This lever locks the elbow of a prosthetic arm by dropping a tooth into a notched steel wheel, and must hold 10 N m in both directions without being pushed out. With the wheel's axis as origin (x rearward, z up, mm), the notch in use lies at (23.6, 11.0) on a pitch radius of 26 mm; it is 3 mm deep, 3.1 mm wide at its bottom and opens by 6 degrees a side. The lever turns on a 4 mm pin at (14.3, 30.9) in a slot 3.9 mm wide, and is worked at (17, 56) by a plunger that moves 5 mm forward and grips it in a slot 5.2 mm wide. It runs dry, in sweat and rain. Yearly need: 40.

10 N m at 26 mm puts 385 N on the tooth. In a slot of 3.9 mm the plate can be 3.42 mm thick, and the tooth is 3.6 mm wide at its root. With the load at mid-depth, 2 mm from the root, that gives about 105 MPa. Stainless 304 bears this and the sweat; a plastic tooth would not. The outline is flat, so it is laser-cut and tumbled, with the pivot hole reamed to 4.1 mm.

The pin lies square to the notch's radius, so the tooth's load points along the 22 mm arm and has no lever to turn it. The 6 degree flanks are below steel's friction angle, so they don't wedge it out either. The tooth has 0.1 mm of play a side.

The upper arm of the bell crank is 25 mm long and ends in a 5 mm round head that rolls in the plunger's slot. Its 5 mm of travel lifts the tooth about 4.4 mm, clear of the 3 mm notch.

The model, in CadQuery:

```python
"""Pawl, drawn flat: the origin is the pivot's centre and not the wheel's axis, x points rearward, and y is the brief's z (up)."""

import math
import cadquery as cq

LOCK_T = 3.42
SECTOR_R = 27.5
NOTCH_DEPTH = 3
NOTCH_W = 3.4
NOTCH_FLANK = 6
LOCK_PLAY = 0.1
PAWL_ANGLE, PAWL_ARM, PAWL_BOSS_R, PAWL_BACK = 65, 22, 4.8, 7.5
PIN_BORE = 4.1
PULL_Z = 56
LEVER_X = 17
LEVER_HEAD = 5


def sin(angle):
    return math.sin(math.radians(angle))


def cos(angle):
    return math.cos(math.radians(angle))


def tan(angle):
    return math.tan(math.radians(angle))


PITCH_R = SECTOR_R - NOTCH_DEPTH / 2
PAWL_PIVOT = (PITCH_R * sin(PAWL_ANGLE) - PAWL_ARM * cos(PAWL_ANGLE), PITCH_R * cos(PAWL_ANGLE) + PAWL_ARM * sin(PAWL_ANGLE))


def tooth(grow, top):
    """A notch of the sector, or with less width the pawl's tooth, about its place on the pitch circle."""
    half = [(NOTCH_W / 2 + grow + y * tan(NOTCH_FLANK), y) for y in (-NOTCH_DEPTH / 2, top)]
    return [*((-x, y) for x, y in reversed(half)), *half]


def pawl():
    """A bell crank about its pivot, whose lever is longer than the tooth's arm. The tooth's load points at the pivot, so no load lifts it out."""
    head_x, head_y = LEVER_X - PAWL_PIVOT[0], PULL_Z - PAWL_PIVOT[1]
    clear = NOTCH_DEPTH / 2 + 0.5
    tip = [(PAWL_ARM + x, y) for x, y in tooth(-LOCK_PLAY, clear)]
    arm = (
        cq.Workplane("XY")
        .polyline([(0, -4), (0.6 * PAWL_ARM, 0.8), *tip, (tip[-1][0], PAWL_BACK - 2), (PAWL_ARM - 1, PAWL_BACK), (0, 4)])
        .close()
        .extrude(LOCK_T)
        .rotate((0, 0, 0), (0, 0, 1), -PAWL_ANGLE)
    )
    boss = cq.Workplane("XY").circle(PAWL_BOSS_R).extrude(LOCK_T)
    lever = (
        cq.Workplane("XY")
        .polyline([(-3.5, 0), (3.5, 0), (head_x + 1.4, head_y - 1.5), (head_x - 1.7, head_y - 1.2)])
        .close()
        .extrude(LOCK_T)
    )
    head = cq.Workplane("XY").center(head_x, head_y).circle(LEVER_HEAD / 2).extrude(LOCK_T)
    bore = cq.Workplane("XY").circle(PIN_BORE / 2).extrude(LOCK_T)
    return boss.union(arm).union(lever).union(head).cut(bore)


result = pawl()
```
